Two box beams carry a 9,000 mm long guided vehicle, and this is a beam's upper plate; 60 a year, one design for both sides. From the vehicle's centre (X across, Y along), the beam's webs stand at X 497 to 505 and 617 to 625, the body's corners are cut 60 x 60, and the lower flange's middle lies 325 mm below this one's. Each beam bends by 85 kN m. Deck plates take M6 screws at X 485, Y -4451, -3810, -3710, -3230, -3130, -2671, -2212, -1988, -1450, -1350, -700, -50, 50, 700, 1350, 1450, 2110, 2210, 2670, 3130, 3230, 3688 and 4020; rail stops take M12 at X 536 and 574, Y -4370 and 1580. Pads welded underneath at Y ±3470 have M12 threads centred at X 460, 52 mm either side.

The bending gives a flange force of 85 kN m / 0.325 m = 262 kN. I make the plate 160 mm wide and 20 mm thick in S355; with a rail stop's two M12 holes, side by side, taken out that is 262,000 / (136 x 20) = 96 MPa, and the thickness gives the M12 screws a full thread.

It runs from X 465 to the skin at 625, so the deck screws sit 20 mm in from the edge. At each caster pad the straight inner edge would bring the weld right onto the M12 threads. A shallow scallop, 20 mm deep on a 260 mm radius, keeps the edge about 14 mm from them, and the seam breaks off there.

The outline is laser-cut. All holes go right through and are drilled and tapped after the frame is welded, so weld distortion doesn't move them. Turned over, the same plate fits the other side.

The part in CadQuery (millimetres):

```python
"""Top flange."""

import math
import cadquery as cq

END, SIDE, CORNER = 4500, 625, 60
SEAM = 1
PLATE_T = 20
WELD_ROOM = 8  # beside a fillet weld of 5
FLANGE_X = 465
CASTER_Y = 3470
WELL = 290
DRIVE_Y, BAY_Y, MID_Y = 2720, 2160, 1400
WELL_IN, WELL_OUT = CASTER_Y - WELL, CASTER_Y + WELL
RELIEF, RELIEF_R = 20, 260  # scallop in the top flange, where its seam to the pad breaks off beside the pad's M12 threads
RAIL_X = 555
RAIL_PAD_W = 80
STOP_Y = (-4370, 1580)
STOP_BOLTS_X = (-19, 19)
TROUGH_X = 125
FIXED_Y = 4280
BASE_Y = (-570, 220)
POST_Y = -2100
POST_PAD_W = 110
DECK_IN, DECK_OUT, DECK_SCREW_X, SLOT_X = TROUGH_X + WELD_ROOM, RAIL_X - RAIL_PAD_W / 2 - WELD_ROOM, (150, 485), 295
POST_GAP = POST_PAD_W / 2 + WELD_ROOM - SEAM
REAR_SEAM = FIXED_Y + BASE_Y[0] - 5
REAR_SCREW_Y = 4020
DECK_PLATES = {
    "front": (-DECK_OUT, DECK_OUT, -END - SEAM, -WELL_OUT, [(0, -4170), (0, -3885)]),
    "caster": (DECK_IN, DECK_OUT, -WELL_OUT, -WELL_IN, []),
    "drive": (DECK_IN, DECK_OUT, -WELL_IN, POST_Y - POST_GAP, [(SLOT_X, -3120), (SLOT_X, -2635)]),
    "short": (DECK_IN, DECK_OUT, POST_Y + POST_GAP, -MID_Y, [(SLOT_X, (POST_Y + POST_GAP - MID_Y) / 2)]),
    "long": (DECK_IN, DECK_OUT, -MID_Y, 0, [(SLOT_X, -1050), (SLOT_X, -350)]),
    "cable": (DECK_IN, DECK_OUT, 0, MID_Y, [(SLOT_X + 100, 350), (SLOT_X + 100, 1050)]),
    "battery": (-DECK_OUT, DECK_OUT, MID_Y, BAY_Y, [(-SLOT_X, 1800), (SLOT_X, 1800)]),
    "rear drive": (-DECK_OUT, DECK_OUT, BAY_Y, WELL_IN, [(-SLOT_X, DRIVE_Y), (SLOT_X, DRIVE_Y)]),
    "cabinet": (-DECK_OUT, DECK_OUT, WELL_IN, REAR_SEAM, []),
    "rear": (-DECK_OUT, DECK_OUT, REAR_SEAM, END + SEAM, [(0, 4400)]),
}
END_STRIP_W, END_STRIP_HOLES = 70, (-200, 200)
BOTH = (-1, 1)


def deck_screws(name):
    """Where a deck plate is screwed down."""
    x0, x1, y0, y1, _ = DECK_PLATES[name]
    rows = {"cabinet": [y0 + 50, y1 - 17], "rear": [REAR_SCREW_Y]}.get(name, [y0 + 50, y1 - 50] + [(y0 + y1) / 2] * (y1 - y0 > 1000))
    points = [(x, y) for x in (DECK_SCREW_X if x0 > 0 else (-DECK_SCREW_X[1], DECK_SCREW_X[1])) for y in rows]
    return points + [(x, math.copysign(END - END_STRIP_W / 2, y0)) for x in END_STRIP_HOLES if name in ("front", "rear")]


DECK_SCREWS = [p for name in DECK_PLATES for p in deck_screws(name)]

flange = (
    cq.Workplane("XY")
    .box(SIDE - FLANGE_X, 2 * END, PLATE_T)
    .translate(((FLANGE_X + SIDE) / 2, 0, 0))
    .edges("|Z and >X")
    .chamfer(CORNER)
)
reliefs = (
    cq.Workplane("XY")
    .pushPoints([(FLANGE_X + RELIEF - RELIEF_R, end * CASTER_Y) for end in BOTH])
    .circle(RELIEF_R)
    .extrude(PLATE_T, both=True)
)
flange = (
    flange.cut(reliefs)
    .faces(">Z")
    .workplane(origin=(0, 0, 0))
    .pushPoints([p for p in DECK_SCREWS if p[0] > FLANGE_X])
    .hole(6)
    .faces(">Z")
    .workplane(origin=(0, 0, 0))
    .pushPoints([(RAIL_X + x, y) for x in STOP_BOLTS_X for y in STOP_Y])
    .hole(12)
)

result = flange
```
